Vacuum gauges leave us with an open port, and dirt in it ends up in the customer's line. Design a cap that protects the port and its thread until the gauge is fitted. It must go on and come off by hand, and must not fall off in the carton.

Heights are from the tip of the stem. A spigot 6 mm across forms the first 3 mm. The M20 x 1.5 thread has its full diameter from 4.1 to 17.5 mm. A groove follows, then from 20.5 mm a hexagon of 17 mm across flats, and at 35 mm a collar 21 mm across. Cover at least the whole thread. The stem is brass and must stay free of grease and chips.

Stores and workshops may be as cold as -50 °C and as warm as +60 °C. Quantity: 20,000 a year.

Screwing a cap on takes time and needs a moulded thread, so this one is pushed on. Low-density polyethylene is soft enough to stretch over the crests without marking brass, stays tough in the cold and needs no grease. At this volume it is injection moulded.

The grip comes from a taper in two steps. The bore is 20.3 mm at the mouth and 20 mm at 9 mm above the stem's tip. From there it narrows faster, to 19.3 mm at 4 mm, so it wedges on the first two or three crests, and then slightly to 19.2 mm at the floor. The same taper frees the cap from its mould core.

One slight taper, from 20.3 mm at the mouth to 19.8 mm at the floor, would grip too little, and the cap could fall off in the carton. A thread cut to the usual 6g measures 19.73 to 19.97 mm, and such a bore is 19.9 mm at the first full crest, so the smallest thread would have 0.17 mm of play. At +60 °C the bore also grows by about 0.14 mm more than the brass. With 19.3 mm at that crest, the smallest thread is still gripped by 19.73 - 19.3 - 0.14 = 0.29 mm when warm, and the largest stretches the wall by 0.67 / 20 = 3.4 %, which this plastic bears.

The largest thread also takes the hardest push. Over the 5 mm of grip the stretch averages 1.7 % and the wall 1.4 mm. At room temperature, with a modulus of 200 MPa, the wall presses with 200 x 0.017 x 1.4 / 10 = 0.48 MPa on 310 mm2, or 150 N. Friction of 0.3 and the slope of 0.07 make that a push of 0.37 x 150 = 55 N, and perhaps 80 N as the floor stiffens the wall, which the palm of a hand can give.

Pulling it off takes (0.3 - 0.07) x 150 = 35 N at room temperature. At -50 °C the bore shrinks by about 0.25 mm more than the brass, which raises the average stretch to 3 %, and the plastic is some five times as stiff. The pull can then reach 35 x 5 x 3 / 1.7 = 310 N, too much for a hand. So cold a cap must first be warmed, indoors or with a hot-air blower, and there the brief is not fully met.

The floor is 1 mm thick and stops on the spigot. The mouth then lies 24 mm up, past the thread and groove and 3.5 mm over the hexagon, whose corners measure 19.6 mm and pass freely. The wall is about 1.2 mm, and grows to 1.5 mm where the bore narrows.

The model, in build123d:

```python
"""Thread cap, closed end down.

z = 0 is the cap's underside. The stem's tip rests on the floor at z = 1 (CAP_FLOOR), so heights from the tip are 1 mm less than z.
AXIS_HEIGHT is the height of the gauge's axis above z = 0, and STEM_TIP is the tip's height from that axis.
"""

from build123d import *

AXIS_HEIGHT = 89
STEM_TIP = -88
THREAD_D = 20


def revolved(*points):
    """A round body from its half section: (r, z), or (r, z, corner radius)."""
    with BuildPart() as body:
        with BuildSketch(Plane.XZ) as half:
            Polygon(*[p[:2] for p in points], align=None)
            for r, z, corner in (p for p in points if len(p) == 3):
                fillet(half.vertices().sort_by_distance((r, z, 0))[0], corner)
        revolve(axis=Axis.Z)
    return body.part


CAP_D, CAP_H, CAP_FLOOR = 22.8, 25, AXIS_HEIGHT + STEM_TIP

r, bore = CAP_D / 2, THREAD_D / 2  # from 9 to 4 mm above the tip it narrows by 0.7 mm, to wedge on the first crests of the smallest 6g thread too

result = revolved((0, 0), (r - 0.3, 0, 1), (r, CAP_H), (bore + 0.15, CAP_H), (bore, CAP_FLOOR + 9), (bore - 0.35, CAP_FLOOR + 4),
                  (bore - 0.4, CAP_FLOOR, 0.4), (0, CAP_FLOOR))
```
